- Spaces the balls of a large, thin bearing, and must hold them so that the row can be handled as one part.
- Datum: the plane of the ball centres, z = 0, on the bearing's axis.
- Balls: 27 of 8 mm on a 95 mm circle, put in from the inside.
- Room on the -z side: between an inner race of 86.9 mm and an outer shoulder of 98 mm, down to z = -7.
- Room on the +z side: between an inner shoulder of 93 mm and an outer race of 103 mm, up to z = 7.5.
- It is carried by the balls alone and turns at under 30 rpm in grease, at 0 to 40 °C outside the unit. No load beyond pushing the balls along.
- Yearly need: 6,000.

The free space steps outward from one side to the other, and the cage follows it. Its lower end ring lies inside, from 88.8 mm across, and its upper one outside, up to 101.2 mm. Each clears the races by about 0.9 mm.

It is moulded in glass-filled polyamide, stiff enough for thin bars yet able to give when a ball snaps in. Twenty-seven pockets would normally ask for side cores. Here the inner and outer parts meet on a 3° cone through the pockets: the outer part of each pocket opens downward, the inner part upward. Two mould halves that part along the axis form it all.

The pockets are 8.3 mm, which gives an 8 mm ball 0.3 mm of play, and narrow to lips of 7.8 mm that keep it in. About 2.7 mm is left between neighbouring pockets. The cage is 12.6 mm high.

The part in CadQuery (millimetres):

```python
"""Ball cage. About the plane of the balls. The outer part of each pocket opens downward and the inner part upward, so it needs no side cores."""

from math import cos, radians, sin, tan
import cadquery as cq

BALLS = 27
BALL_D = 8
BALL_CIRCLE = 95
CAGE_HALF_W, CAGE_HALF_H = 3.1, 6.3
CAGE_POCKET, CAGE_LEAN, DRAFT = 8.3, 3, 1
CAGE_LIP, CAGE_BELLY, CAGE_LIP_AT = 7.8, 0.8, 1.4   # a ball snaps in past the lips; belly and lip from the ball's centre


def polar(r, angle):
    return r * cos(radians(angle)), r * sin(radians(angle))


def cage_split(z):
    """The radius of the cone on which the cage's two end rings pass each other."""
    return BALL_CIRCLE / 2 + z * tan(radians(CAGE_LEAN))


def cage_pocket(way):
    """The outer (way 1) or inner (-1) part of the pocket on +x, as a tool to subtract: an arch that narrows to the lip."""
    arches = []
    for out, d in ((-CAGE_BELLY, CAGE_POCKET), (CAGE_BELLY, CAGE_POCKET), (CAGE_LIP_AT, CAGE_LIP), (BALL_D / 2, CAGE_LIP)):
        x, z = polar(d / 2, DRAFT)
        foot = x + (z + CAGE_HALF_H) * tan(radians(DRAFT))
        arch = (
            cq.Workplane("YZ", origin=(BALL_CIRCLE / 2 + way * out, 0, 0))
            .moveTo(x, way * z)
            .threePointArc((0, way * d / 2), (-x, way * z))
            .lineTo(-foot, -way * CAGE_HALF_H)
            .lineTo(foot, -way * CAGE_HALF_H)
            .close()
        )
        arches.append(arch.val())
    return cq.Solid.makeLoft(arches, True)


pitch, r = BALL_CIRCLE / 2, CAGE_POCKET / 2
cage = cq.Workplane("XY")
for way in (1, -1):
    ring = (
        cq.Workplane("XZ")
        .polyline([(cage_split(way * CAGE_HALF_H), way * CAGE_HALF_H), (cage_split(-way * r), -way * r),
                   (pitch + way * (CAGE_HALF_W - 0.1), way * r / 2), (pitch + way * CAGE_HALF_W, way * CAGE_HALF_H)])
        .close()
        .revolve(360, (0, 0, 0), (0, 1, 0))
    )
    pocket = cage_pocket(way)
    pockets = cq.Compound.makeCompound(
        [pocket.moved(cq.Location((0, 0, 0), (0, 0, 1), i * 360 / BALLS)) for i in range(BALLS)]
    )
    ring = ring.cut(pockets)
    cage = ring if way == 1 else cage.union(ring)

result = cage
```
